Behind the three flat coils of a small linear motor, a part is needed that closes the magnets' flux and leads 4.4 W of heat into an aluminium base. From the motor's centre (x across, y along the travel, mm), magnets 20 wide with alternating poles at 9 pitch pass over it, with a peak field of about 0.5 T, and its ends must not make them jerk as they cross. It lies in a bed from x -18.3 to 15.8 and y -21.3 to 21.3, held by M2 screws from below at (±6.5, ±12) that reach 1.6 above the bed and must never touch the winding; two 1.5 pins at (13.5, ±6) stand in it to place the parts above. It is used indoors, 200 a year.

Half a pole's flux returns through the plate: 0.5 T x 9 mm / π = 1.4 T·mm. In 2 mm of S235 that is about 0.7 T, well short of saturation, so a thicker plate would only raise the stage.

A square end would meet the whole width of a magnet at once and pull at it. Here each end runs back at 45 degrees over one pole pitch, from a nose 3 mm wide, so a magnet's edge crosses it gradually. Both noses reach 21 mm from the centre.

The outline is laser-cut, and the holes are drilled and tapped in a jig. The screws thread straight into the steel with four turns and end 0.4 mm below its top. The pin holes are 1.55 mm, for bonded pins. Nickel keeps rust away, and the flat underside lies on the base for the heat.

The part in FreeCAD (millimetres):

```python
"""Back iron. Closes the flux behind the coils and leads their heat into the base"""

import FreeCAD as App
import Part
from FreeCAD import Vector

POLE = 9
COIL_PITCH = POLE * 4 / 3
COIL_YS = [COIL_PITCH * k for k in (-1, 0, 1)]
STATOR_LEFT, STATOR_RIGHT = -18, 15.5  # the left side is wider, for the coils' leads run above it
IRON_L, IRON_NOSE, IRON_T = 42, 3, 2
STATOR_SCREWS = [(side * 6.5, y) for side in (-1, 1) for y in COIL_YS[::2]]
GUSSET_YS = [side * COIL_PITCH / 2 for side in (-1, 1)]  # between the rounded corners of two coils
PIN_HOLE_D = 1.55
PIN_AT = [(13.5, y) for y in GUSSET_YS]


def iron_outline():
    """Each end runs back at 45 degrees over one pole pitch."""
    nose, tip = IRON_NOSE / 2, IRON_L / 2
    end = [(STATOR_RIGHT, tip - POLE), (nose + POLE, tip - POLE), (nose, tip), (-nose, tip), (-nose - POLE, tip - POLE), (STATOR_LEFT, tip - POLE)]
    points = [Vector(x, y, 0) for x, y in end + [(x, -y) for x, y in end[::-1]]]
    return Part.Face(Part.makePolygon(points + points[:1]))


iron = iron_outline().extrude(Vector(0, 0, IRON_T))
corners = [e for e in iron.Edges if abs(e.CenterOfMass.z - IRON_T / 2) < 0.01]
iron = iron.makeFillet(1, corners)

holes = [Part.makeCylinder(1, IRON_T + 2, Vector(x, y, -1)) for x, y in STATOR_SCREWS]
holes += [Part.makeCylinder(PIN_HOLE_D / 2, IRON_T + 2, Vector(x, y, -1)) for x, y in PIN_AT]

result = iron.cut(holes)
Part.show(result)
```
